When a robot overruns its swing, a projection under the turntable hits a fixed, buffered block. It should survive the drive's full push, but in a crash at full speed it must give way before the cast turntable does, and be easy to replace.

Datum: the turntable's underside, 378 mm from the waist axis.
- Socket: 50 mm H8, 58 mm deep upward, closed by a 12 mm floor with a hole for an M12 screw from above
- Buffers: 40 mm across, centred 73 mm below the datum; they were placed for a contact surface 25 mm from the socket's axis
- Fixed iron begins 130 mm below the datum; with the waist at zero, the socket stands behind the pedestal's top and has 250 mm free below the datum
- Load: 32 kN sideways at the buffer's height, from either side
- Indoor use; should be easy to see
- Quantity: 150 a year

A plain round bar suits a load from either side and needs no alignment in its socket. The push of 32 kN at 73 mm makes 2.34 kN m, which in a 50 mm section gives about 190 MPa.

I choose S355 because it is tough and not too strong. It begins to yield at roughly 56 kN and bends as a hinge at about 96 kN, taking up energy as it does. A hardened pin would pass the whole blow on to the casting.

The bar is turned to slide into the socket, 49.98 mm to h7, and fills its 58 mm. It projects 95 mm, just past the buffer's lower edge at 93, so the buffer meets it over its full height.

An M12 thread, 27 mm deep in the upper end, takes the screw that holds it up. To replace the bar, the waist is set to zero: on its way out of the socket the bar reaches 153 mm below the datum, which only the free space behind the pedestal allows. Paint on the projecting 95 mm makes it visible; the 58 mm in the socket stay bare, as their play is only 0.02 to 0.08 mm.

CAD program (CadQuery, mm):

```python
"""Waist dog. z = 0 is the turntable's underside, and z points down: the end in the socket is at z = -58."""

import math
import cadquery as cq

SLIP = 0.02
PITCH = {3: 0.5, 4: 0.7, 5: 0.8, 6: 1, 8: 1.25, 10: 1.5, 12: 1.75, 16: 2, 20: 2.5}
TAP_DRILL = {3: 2.5, 4: 3.3, 5: 4.2, 6: 5, 8: 6.8, 10: 8.5, 12: 10.2, 16: 14, 20: 17.5}
DOG_D = 50
DOG_LENGTH = 95
DOG_SOCKET = 58


def tapped(screw, length, point=0.3):
    """A tapped hole that goes in along z from z = 0; threads are plain at their major diameter."""
    d = TAP_DRILL[screw]
    depth = length + math.ceil(3 * PITCH[screw])
    return (
        cq.Workplane("XZ")
        .polyline([
            (0, -1),
            (screw / 2, -1),
            (screw / 2, length),
            (d / 2, length),
            (d / 2, depth),
            (0, depth + point * d),
        ])
        .close()
        .revolve(360, (0, 0, 0), (0, 1, 0))
    )


edge = 1.0

result = (
    cq.Workplane("XY", origin=(0, 0, -DOG_SOCKET))
    .circle((DOG_D - SLIP) / 2)
    .extrude(DOG_SOCKET + DOG_LENGTH)
    .edges("%CIRCLE")
    .chamfer(edge)
    .cut(tapped(12, 27).translate((0, 0, -DOG_SOCKET)))
)
```
